Design the gate that keeps a hand tool's eye in a flat steel hook. It opens inward by 33° when the eye, of 10 mm bar, is pushed in, and a spring shuts it again.

All positions are from the gate's pivot, X toward the hook's opening, Y up. The hook is a 5 mm plate, and the pivot is a 3 mm rivet through it. The hook's tip has its inner face at X 6.5. The tip's top is at Y −28, with a 2 mm rounded corner. The return spring is a coil 5.6 mm in diameter, lying in a notch of the plate along X at Y −9.5. It must be 13 mm long with the gate shut, its fixed end being at X −7.5, and it then pushes with about 8 N.

The gate should yield to about 3 N at its end. Workshop air with oil mist. Make 20,000 a year.

The gate must straddle the plate, take the spring's push and stop on the hook's tip. A U folded from 1 mm DC01 sheet does all three. It is stamped in a progressive die and zinc plated.

- It is 8 mm wide outside and 6 mm inside: 0.5 mm free on each side of the plate, and room for the 5.6 mm spring.
- The web's outer face is at X 6.5, flush against the tip. Its inner face at X 5.5 gives the spring its 13 mm.
- The web ends at Y −31, 3 mm below the tip's top, so it meets the tip past the rounded corner.
- The spring's 8 N at 9.5 mm gives 8 × 9.5/30.5 = 2.5 N where the gate meets the tip, and 3.3 N at Y −23, where a bar lying on the tip pushes.
- The cheeks run back to X −17 and cover the spring's notch from both sides.

The rivet holes are 3.2 mm. Each cheek has a second hole of the same size at (−6.5, −20).

The part in build123d (millimetres):

```python
"""Bottom latch."""

from build123d import *

RIVET_HOLE = 3.2
SNAP_TIP_X = 11
SNAP_PIVOT, SNAP_LATCH_T, SNAP_LATCH_W, SNAP_LATCH_HOLE = (4.5, -12.5), 1, 8, (-6.5, -20)
SNAP_WEB = SNAP_TIP_X - SNAP_PIVOT[0]
SNAP_CHEEK = [(SNAP_WEB, -31), (SNAP_WEB, 4), (-1.5, 4, 3), (-18.5, -26.5, 2), (-5, -26.5, 4), (2, -31, 2)]


def rounded(corners):
    """A face from corners (x, y) or (x, y, radius)."""
    with BuildSketch(mode=Mode.PRIVATE) as face:
        with BuildLine():
            FilletPolyline([c[:2] for c in corners], radius=[(*c, 0)[2] for c in corners], close=True)
        make_face()
    return face.sketch


cheek = SNAP_CHEEK
web = SNAP_WEB
width = SNAP_LATCH_W
t = SNAP_LATCH_T
holes = [(0, 0), SNAP_LATCH_HOLE]

with BuildPart(mode=Mode.PRIVATE) as folded:
    with BuildSketch(Plane.XZ):
        with Locations((web, 0)):
            RectangleRounded(80, width, 2 * t, align=(Align.MAX, Align.CENTER))
        with Locations((web - t, 0)):
            RectangleRounded(80, width - 2 * t, t, align=(Align.MAX, Align.CENTER), mode=Mode.SUBTRACT)
    extrude(amount=50, both=True)
    extrude(rounded(cheek), amount=width, both=True, mode=Mode.INTERSECT)
    with Locations(*holes):
        Hole(RIVET_HOLE / 2)

result = folded.part
```
